Rear cover over a motor's encoder. Datum: joint face with the rear cap, and the shaft axis; Y points to the cable side.

- Cap: a lip of radius 38.75, 1.5 high, has a lug 11.5 wide at +Y out to 41.4. Four M2.5 threads at (22.5, 36.5) and its quarter turns. The cap is 84.5 mm across here.
- Inside, with heights above the joint: a hub of radius 9, up to 10.9 mm; a disc of radius 21, up to 5.9 mm; a plug out to radius 32, up to 6.9 mm. Six thin wires leave at +Y.
- A cable hood lies across cap and cover on the +Y side, which slopes inward by 2°. Two of its M2.5 screws enter the cover at X ±14, 4 mm behind the joint.
- Room: 30 mm long. Keep 12 mm screwdriver ways clear on a 69.6 mm square.
- Fits one way only. Tools without slides. About 90 °C, dust.
- 20,000 a year.

Aluminium A380, die-cast and painted, suits 20,000 a year and 90 °C, and holds the hood's threads.

The cover is 15 mm long with a 2 mm floor, so the 13 mm hollow clears the hub by 2.1 mm. The hollow starts at radius 39, 0.25 mm outside the cap's lip, and so centres the cover. A notch 12 mm wide and 8.5 long at +Y lets the wires out and takes the lip's lug, which leaves one way to fit it.

The outside carries on the cap's 2° slope, which is also the draft, so the hood gets one continuous seat. The corners stay cut back for the screwdriver.

The fixing screws sit in pockets cored from behind, 7 mm above the joint, so M2.5 x 12 reaches 5 mm into the cap. The hood's two holes lie across the die's draw and would need slides; they are drilled and tapped after casting.

The part in CadQuery (millimetres):

```python
"""Encoder cover."""

from math import cos, radians, sin, tan
import cadquery as cq

BODY, RELIEF, LOBE_R, RELIEF_R = 85.5, 28.5, 4, 5
REAR_L = 15
COVER_L = 15
REAR_DRAFT = 2
CORE_DRAFT = 3
PIN_DRAFT = 4
CAST_R = 1.5
TIP_R = 0.6
CAVITY_R = 39.5  # from the axis to the middle of the wire notch
TIE_AT = (-24.5, 38.5)
TIE_D = 4
BLEND_R = 0.5
SCREW_D, SCREW_HOLE = 2.5, 2.9
COVER_R = 39
COVER_FLOOR = 2
COVER_SCREW_AT, COVER_SEAT, COVER_BORE = (22.5, 36.5), 7, 5.5
COVER_NOTCH_W, COVER_NOTCH_L = 12, 8.5
HOOD_SCREW_X = 14
HOOD_SCREW_Y = (4, 19)


def slope(angle):
    return tan(radians(angle))


def fourfold(point):
    x, y = point
    return [(x, y), (-y, x), (-x, -y), (y, -x)]


TIES = fourfold(TIE_AT)
COVER_SCREWS = fourfold(COVER_SCREW_AT)
HOOD_SEAT_PLANE = cq.Plane(
    origin=(0, BODY / 2, -REAR_L),
    xDir=(-1, 0, 0),
    normal=(0, cos(radians(REAR_DRAFT)), sin(radians(REAR_DRAFT))),
)


def body_outline(grow=0.0):
    """The section of the body: a square whose corners are relieved for the mounting bolts."""
    size, relief = BODY + 2 * grow, RELIEF + grow
    return (
        cq.Sketch()
        .rect(size, size)
        .rarray(size, size, 2, 2)
        .rect(size - 2 * relief, size - 2 * relief, mode="s")
        .reset()
        .vertices("not (>X or <X or >Y or <Y)")
        .fillet(RELIEF_R - grow)
        .reset()
        .vertices(">X or <X or >Y or <Y")
        .fillet(LOBE_R + grow)
        .reset()
    )


def at_points(tool, points):
    """Copies of the tool at those points of the XY plane."""
    return cq.Workplane("XY").pushPoints(points).eachpoint(lambda loc: tool.val().moved(loc))


depth = COVER_L - COVER_FLOOR

cavity = (
    cq.Workplane("XY")
    .circle(COVER_R)
    .extrude(depth, taper=CORE_DRAFT)
    .faces(">Z")
    .edges()
    .fillet(CAST_R)
)

# A notch through the side wall at +Y that is open at z = 0
lead_notch = (
    cq.Workplane("XY", origin=(0, CAVITY_R, 0))
    .placeSketch(cq.Sketch().rect(COVER_NOTCH_W, 14).vertices().fillet(1).reset())
    .extrude(COVER_NOTCH_L, taper=CORE_DRAFT)
)

# The screw hole and its counterbore, both narrowest at the seat
screw_hole = (
    cq.Workplane("XZ")
    .polyline(
        [
            (0, 0),
            (SCREW_HOLE / 2 + COVER_SEAT * slope(PIN_DRAFT), 0),
            (SCREW_HOLE / 2, COVER_SEAT),
            (COVER_BORE / 2, COVER_SEAT),
            (COVER_BORE / 2 + (COVER_L - COVER_SEAT) * slope(PIN_DRAFT), COVER_L),
            (0, COVER_L),
        ]
    )
    .close()
    .revolve(360, (0, 0, 0), (0, 1, 0))
)

# A blind core pin with a rounded tip
tie_hole = (
    cq.Workplane("XY")
    .circle(TIE_D / 2)
    .extrude(depth - 2, taper=CORE_DRAFT)
    .faces(">Z")
    .edges()
    .fillet(TIP_R)
)

# The two tapped holes for the hood's screws
hood_holes = (
    cq.Workplane(HOOD_SEAT_PLANE)
    .workplane(offset=1)
    .pushPoints([(-HOOD_SCREW_X, HOOD_SCREW_Y[1]), (HOOD_SCREW_X, HOOD_SCREW_Y[1])])
    .circle(SCREW_D / 2)
    .extrude(-(9 + 1))
)

cover = (
    cq.Workplane("XY")
    .placeSketch(body_outline(-REAR_L * slope(REAR_DRAFT)))
    .extrude(COVER_L, taper=REAR_DRAFT)
    .faces(">Z")
    .edges()
    .fillet(BLEND_R)
    .cut(cavity)
    .cut(lead_notch)
    .cut(at_points(screw_hole, COVER_SCREWS))
    .cut(at_points(tie_hole, TIES))
    .cut(hood_holes)
)

result = cover
```
